- Passes a screw's clamping force through the plastic foot of a lifting handle, which would creep under it.
- Datum: the joint between the upper and lower plastic parts, on the screw's axis.
- Above the joint, a brass M4 insert with a 7 mm head sits flush with it.
- Below, the lower part has a 6.3 mm hole, 11 mm long, which opens into a 9 mm well.
- An M4 cap screw, head 7 mm across, comes up from the well and is tightened to 1 N m.
- Someone may pull the handle up with 215 N, all of it on one screw. The lower part then hangs on this piece.
- Water can reach it.
- 48 a year.

At 1 N m the screw pulls with about 1 / (0.2 × 0.004) = 1,250 N. That is well above the 215 N lift, so the joint stays shut, but it has to pass through metal.

The sleeve is 11 mm long below its flange, so its end comes flush with the joint and stands on the insert's head. With a 6 mm outside, a 4.2 mm bore and a 0.2 mm lead-in, that end has 10.8 mm², and the brass sees 116 MPa.

In the well, a flange of 8.5 × 1.5 mm takes the screw's head. It also carries the lower part during a lift: 215 N on 25.6 mm² of plastic is 8 MPa.

The body leaves 0.3 mm on the diameter for the epoxy that beds it. Stainless 303 turns cleanly in one set-up from bar and resists rust in the wet.

The model, in CadQuery:

```python
"""Handle sleeve. Its axis is z, pointing up; z = 0 is the flange's upper face, 11 mm below the joint."""

import cadquery as cq

HANDLE_GRIP = 11
HANDLE_SLEEVE_BORE, HANDLE_SLEEVE_D, HANDLE_FLANGE_D, HANDLE_FLANGE_T = 4.2, 6, 8.5, 1.5  # flanged sleeves round the handle screws
SLEEVE_EDGE = 0.2


def flanged_sleeve(inside, outside, length, flange, flange_t):
    """Takes a screw's force from its head to the head of the insert, past the plastic. It is bedded in epoxy, with its end flush"""
    return (
        cq.Workplane("XY")
        .circle(outside / 2)
        .extrude(length)
        .faces(">Z")
        .edges()
        .chamfer(SLEEVE_EDGE)
        .union(cq.Workplane("XY").circle(flange / 2).extrude(-flange_t))
        .faces(">Z")
        .workplane(origin=(0, 0, length))
        .hole(inside)
    )


HANDLE_SLEEVE = HANDLE_SLEEVE_BORE, HANDLE_SLEEVE_D, HANDLE_GRIP, HANDLE_FLANGE_D, HANDLE_FLANGE_T

result = flanged_sleeve(*HANDLE_SLEEVE)
```
